Buyers of our boat hull bolt their own thrusters under the stern, and the skin there is only 3 to 4.5 mm of ASA. Give them something solid behind it, two a boat, 400 a year. They drill up to 18 mm deep from outside for the foot's screws, and those holes must never reach the dry side. The motor lead, up to 7 mm, does go through, 106 mm aft of the frame, and gets potted.

Set zero at the aft face of the boat's last frame, 10 mm above the inside of the thruster seat. The seat is a flat about 30 mm wide, from 97 mm aft to the transom. The transom's inside is 139.5 mm aft at a height of 10 mm and leans forward by 1.5° going down, with a small round at its foot.

An M4 screw comes through the frame at zero. The part also sets the frame's distance from the transom while the glue cures. Thrust is 200 N.

Nothing here needs more than a straight bar, so I saw it from ABS, which glues well to the ASA skin and is easy for the buyer to drill.

The section is 30 mm wide, to match the flat of the seat, and 20 mm high. With 3 mm of skin under it, an 18 mm hole still ends 5 mm short of the dry side. The bond on the seat is about 30 x 39 mm, less the seat's round end and the bore, or some 1,000 mm², so 200 N shears it at only 0.2 MPa.

It is 139.5 mm long at the top, where its end meets the transom and stops the frame. That end is mitred by 10°, which leaves about 3 mm free at the bottom for the transom's lean, the round and some adhesive.

An 8 mm bore, 106 mm from the front, takes the lead and its potting. In the front face a hole of 5.6 mm, 11 mm deep, takes a heat-set M4 insert for the frame's screw.

CAD program (build123d, mm):

```python
"""Thruster bearer. Bonded over a thruster seat. It stops the aft frame against the transom and takes the thrust into it.

The buyer drills 18 deep from outside for his thruster's foot, so that his holes stay blind; he opens the bore through the skin for its lead, and pots the lead there.

y runs aft from the frame's aft face and z up from the bar's mid-height, which is 10 above the inside of the seat."""

import math
from build123d import *

LENGTH = 950
HULL_WALL = 4.5
SEAM_Z, SEAM_RISE = 181, 1.7  # height at the bow; degrees up toward the stern
TRANSOM_RAKE = 1.5  # degrees; with the seam's rise it gives the transom 3.2 of draft on its tool
NOTCH_Z = 70
FRAME_T = 3
AFT_FRAME_Y = 800
BUSH_HOLE = 5.6
BUSH_HOLE_L = 11
THRUSTER_BEARER_W = 30
THRUSTER_BEARER_H = 20
THRUSTER_BEARER_BEVEL = 10
LEAD_BORE, LEAD_BORE_Y = 8, 909
TRANSOM_TOP, RAKE = SEAM_Z + LENGTH * math.tan(math.radians(SEAM_RISE)), math.tan(math.radians(TRANSOM_RAKE))
THRUSTER_BEARER_Z = NOTCH_Z + HULL_WALL + THRUSTER_BEARER_H / 2
THRUSTER_BEARER_L = LENGTH - HULL_WALL - RAKE * (TRANSOM_TOP - THRUSTER_BEARER_Z - THRUSTER_BEARER_H / 2) - AFT_FRAME_Y - FRAME_T

with BuildPart() as bearer:
    with BuildSketch(Plane.YZ):
        half, relief = THRUSTER_BEARER_H / 2, THRUSTER_BEARER_H * math.tan(math.radians(THRUSTER_BEARER_BEVEL))
        Polygon((0, -half), (THRUSTER_BEARER_L - relief, -half), (THRUSTER_BEARER_L, half), (0, half), align=None)
    extrude(amount=THRUSTER_BEARER_W / 2, both=True)
    with Locations((0, LEAD_BORE_Y - AFT_FRAME_Y - FRAME_T, half)):
        Hole(LEAD_BORE / 2)
    with Locations(Rot(X=90)):
        Hole(BUSH_HOLE / 2, BUSH_HOLE_L)

result = bearer.part
```
